Behind the battery bay of a pallet stacker lies the drive bay. Each of its flanks needs a wall that ties the motor deck to the rear bulkhead and carries an outer cover plate.

Datum: the bulkhead's rear face (x = 0) and the floor (z = 0).

- Bulkhead: up to z 872. The chassis side wall laps the outside up to x 68.
- Deck: 15 mm thick, underside at z 247, meets the inside from x 0 to 218. Wheels push it up with 12 kN at x 152, shared by both flanks.
- Nose sheet: starts at x 218, z 40 to 280, flush with the outside.
- Cover plate: lies on the outside with two M8 screws at x 132, z 192 and 735. Its front edge stands at x 264 from z 230 to about 470, then leans back to x 168 at z 897. It must hide this wall's front edge.
- A plastic hood drops in 10 mm inside the outer face.
- 300 a year, to be welded in.

This is a flat wall with an awkward outline, so it is laser-cut from S355 plate and welded to bulkhead, deck, side wall and nose.

The hood sets the thickness. With 10 mm available, 8 mm of plate leaves 2 mm of air and still gives the M8 screws eight millimetres of thread. Strength is no issue: 6 kN at 152 mm from the bulkhead bends a plate 830 mm high with about 1 MPa.

The outline follows the neighbours. Up to z 284 the front edge stops at x 218, where the nose sheet takes over. Above that, 4 mm clear of the nose, it steps forward to x 250, 14 mm behind the cover's edge. Around z 470 it leans back in a wide curve, to x 160 at the top, so the cover hides it all the way. The top ends at z 870, just under the bulkhead's.

The part in CadQuery (millimetres):

```python
"""Cheek, drawn flat: the bulkhead's rear face lies at x = 402, y is the height above the floor, and z runs through the plate."""

import cadquery as cq

SILL = 40
BULKHEAD_TOP = 872
REAR_X = 392
REAR_T = 10
REAR_FACE = REAR_X + REAR_T
CHEEK_T = 8
NOSE_X0 = 620
NOSE_TOP = 280
WING_SCREWS = [(534, 192), (534, 735)]


def corner_edge(u, v):
    """Selects the edge that runs through the plate at corner (u, v)."""
    return cq.selectors.NearestToPointSelector((u, v, CHEEK_T / 2))


cheek = (
    cq.Workplane("XY")
    .polyline([
        (REAR_FACE, SILL),
        (NOSE_X0, SILL),
        (NOSE_X0, NOSE_TOP + 4),
        (652, NOSE_TOP + 4),
        (652, 470),
        (562, BULKHEAD_TOP - 2),
        (REAR_FACE, BULKHEAD_TOP - 2),
    ])
    .close()
    .pushPoints(WING_SCREWS)
    .circle(8 / 2)
    .extrude(CHEEK_T)
    .edges(corner_edge(NOSE_X0, NOSE_TOP + 4))
    .fillet(3)
    .edges(corner_edge(652, 470))
    .fillet(1000)
    .edges(corner_edge(562, BULKHEAD_TOP - 2))
    .fillet(30)
)

result = cheek
```
